A 45 g lidar has to be fixed on a bridge that comes in two halves, and this part must also tie the halves together. Datum: lidar axis on the bridge's top face, y forward. The bridge is 2 mm aluminium, parted by a 2 mm slit at x = 0, and reaches from y = -7 to +23. It has 3.3 mm holes at (±30, 0) and 2.4 mm holes at (±16, 16). Two 7 mm driver holes at (±27.5, 16.5) must stay open. The lidar's base is 39 mm square with M2 clearance holes on a 32 mm square, and its screw heads seat 5 mm above its underside. It must stand flat and must not work loose under propeller vibration. Quantity: 300 a year, for indoor craft.

The lidar's two rear holes, at y = -16, lie behind the bridge's edge, so the screws there hold in the adapter alone. That decides the thickness: at 5 mm, a 2.2 × 9.5 mm thread-forming screw passes the lidar's 5 mm foot and gets 4.5 mm of thread in a 1.8 mm pilot, without coming out below. At the front, M2 × 16 screws go through lidar, adapter and bridge into locknuts.

The shape is a cross: a 40 mm square under the lidar and a bar 80 × 13 mm out to the M3 screws at x ±30. Each bridge half so gets two bolts, which hold it from turning. The narrow bar leaves the driver holes open. Counterbores 1.6 mm deep seat the M3 heads outside the lidar's base. A 26 mm hole in the middle saves mass. It is printed solid in PETG, lying on its underside, which gives a flat seat.

The model, in build123d:

```python
"""Lidar adapter."""

from build123d import *

SIDES = (-1, 1)
M2_HOLE = 2.4
LIDAR_W = 39
LIDAR_PITCH = 32
ADAPTER_L, ADAPTER_W, ADAPTER_H, ADAPTER_PITCH = 80, 13, 5, 60


def pair(x, y):
    return [(-x, y), (x, y)]


LIDAR_SCREWS, LIDAR_BOLTS = [pair(LIDAR_PITCH / 2, s * LIDAR_PITCH / 2) for s in SIDES]

with BuildPart() as adapter:
    with BuildSketch() as plan:
        Rectangle(LIDAR_W + 1, LIDAR_W + 1)
        Rectangle(ADAPTER_L, ADAPTER_W)
        fillet(plan.vertices(), 2)
        Circle(LIDAR_W / 3, mode=Mode.SUBTRACT)  # lightening
    extrude(amount=ADAPTER_H)
    with Locations(*[(x, y, ADAPTER_H) for x, y in pair(ADAPTER_PITCH / 2, 0)]):
        CounterBoreHole(1.7, 3.2, 1.6)
    with Locations(*LIDAR_BOLTS):
        Hole(M2_HOLE / 2 + 0.1)
    with Locations(*LIDAR_SCREWS):
        Hole(0.9)  # pilots for the lidar's thread-forming screws

result = adapter.part
```
